A delivery robot's forward sensors must keep their aim to one another. They share a deck inside the base cover.

Datum: the robot's centre line and its drive axle; (x, y) in mm, y ahead, mirrored left and right.
- Supports: M4 standoffs at (82, 125) and (77, 176), all of one height.
- Laser scanner: four M3 threads on a 48 mm square about (0, 186).
- Ultrasonic sensors: M3 threads at (89.1, 244.7) and (116.7, 239.8).
- Camera brackets: M3 threads at (53.6, 223.5) and (74.8, 208.5).
- Slot shroud: M3 threads at (13, 126).
- All sensors stand on top, with their threads underneath.
- Load: under 1 kg, with jolts from sills.
- Room: up to y = 262 in the middle and 250 at x = 140; cover posts stand beyond x = 150.
- 3,000 a year.

The sensors need one flat reference, so the deck is a single flat sheet with no bends. Laser cutting places every hole in one set-up, but the holes alone don't set the aim. An M3 screw has 0.4 mm of play in a 3.4 mm hole, so a camera bracket, with its screws 26 mm apart, can sit up to 0.9° askew either way. On each robot the sensors must be calibrated to one another once their screws are tight; the clamped joints then keep that aim.

I choose 3 mm aluminium 5052. It is light and stiff enough for under 1 kg, and anodising finishes it without building up in the holes as paint would.

The outline is no bigger than its holes need. It is 192 mm wide at the standoffs and widens to 268 mm ahead, where the outer ultrasonic screws lie. The front edge comes to y = 258 in the middle and drops back to 246 at the corners, following the curved cover.

Sensor holes are plain 3.4 mm, for M3 screws from below. The four 4.5 mm holes take M4 screws from above into the standoffs. So the deck can be filled and wired on the bench, then lowered on and fixed with four screws.

The part in CadQuery (millimetres):

```python
"""Sensor deck."""

import math
import cadquery as cq

SIDES = (1, -1)  # right, left
UP = cq.Vector(0, 0, 1)
WALL = 3
SONAR_X = 106
SONAR_PITCH = 28
SONAR_Z = 168
POCKET, POCKET_Z, POCKET_LEAN = ((56, 290), (52, 256), (106, 218), (144, 226), (158, 290)), 195, 30
PLATE = 3
DECK_Z = 153
DECK_POSTS = [(s * x, y) for x, y in ((82, 125), (77, 176)) for s in SIDES]
SHROUD_FEET = [(s * 13, 126) for s in SIDES]
LIDAR_Y = 186
LIDAR_HOLES = 48
STEREO, STEREO_HOLES, SONAR_Y, SONAR_TURN = (52, 18, 20), 26, 260, 10


def tan(degrees):
    return math.tan(math.radians(degrees))


def both_sides(corners):
    """The corners of a right half, followed by their mirror images."""
    return [*corners, *[(-u, *rest) for u, *rest in reversed(corners)]]


def facet(side):
    """The plane of a stereo camera's window, on the outside of its pocket."""
    a, b = (cq.Vector(side * x, y, POCKET_Z) for x, y in POCKET[1:3])
    out = UP.cross(b - a).normalized() * side
    origin = (a + b) * 0.5 + (UP - out * tan(POCKET_LEAN)) * 12
    return cq.Plane(origin, (a - b) * side, out + UP * tan(POCKET_LEAN))


def sonar_plane(side):
    """The front of an ultrasonic pair; its y points ahead."""
    return cq.Plane((side * SONAR_X, SONAR_Y, SONAR_Z), (1, 0, 0), (0, 0, 1)).rotated((0, 0, -side * SONAR_TURN))


def grid(at, dx, dy):
    """Two or four places about a middle."""
    return sorted({(at[0] + i * dx / 2, at[1] + k * dy / 2) for i in SIDES for k in SIDES})


def camera_seat(side):
    """The back of a stereo camera."""
    window = facet(side)
    return cq.Plane(window.origin - window.zDir * (WALL + 1 + STEREO[2]), window.xDir, window.zDir)


def camera_foot(side):
    """The deck under a stereo camera's back; its y points inward."""
    seat = camera_seat(side)
    return cq.Plane((seat.origin.x, seat.origin.y, DECK_Z + PLATE), seat.xDir, UP)


CAMERA_FEET = [camera_foot(s).toWorldCoords((k * STEREO_HOLES / 2, -2)).toTuple()[:2] for s in SIDES for k in SIDES]
SONAR_FEET = [sonar_plane(s).toWorldCoords((k * SONAR_PITCH / 2, -18)).toTuple()[:2] for s in SIDES for k in SIDES]
LIDAR_FEET = grid((0, LIDAR_Y), LIDAR_HOLES, LIDAR_HOLES)

# corners (u, v, radius)
corners = both_sides([(96, 113, 8), (96, 170, 20), (134, 215, 15), (134, 246, 6), (60, 258, 40)])
plate = cq.Workplane("XY").polyline([(u, v) for u, v, _ in corners]).close().extrude(PLATE)
for u, v, radius in corners:
    plate = plate.edges(cq.selectors.NearestToPointSelector((u, v, PLATE / 2))).fillet(radius)

# A tapped hole is drawn at its thread's size.
result = (
    plate.faces(">Z")
    .workplane(origin=(0, 0, PLATE))
    .pushPoints(DECK_POSTS)
    .hole(4.5)
    .pushPoints(CAMERA_FEET + SHROUD_FEET + SONAR_FEET + LIDAR_FEET)
    .hole(3.4)
)
```
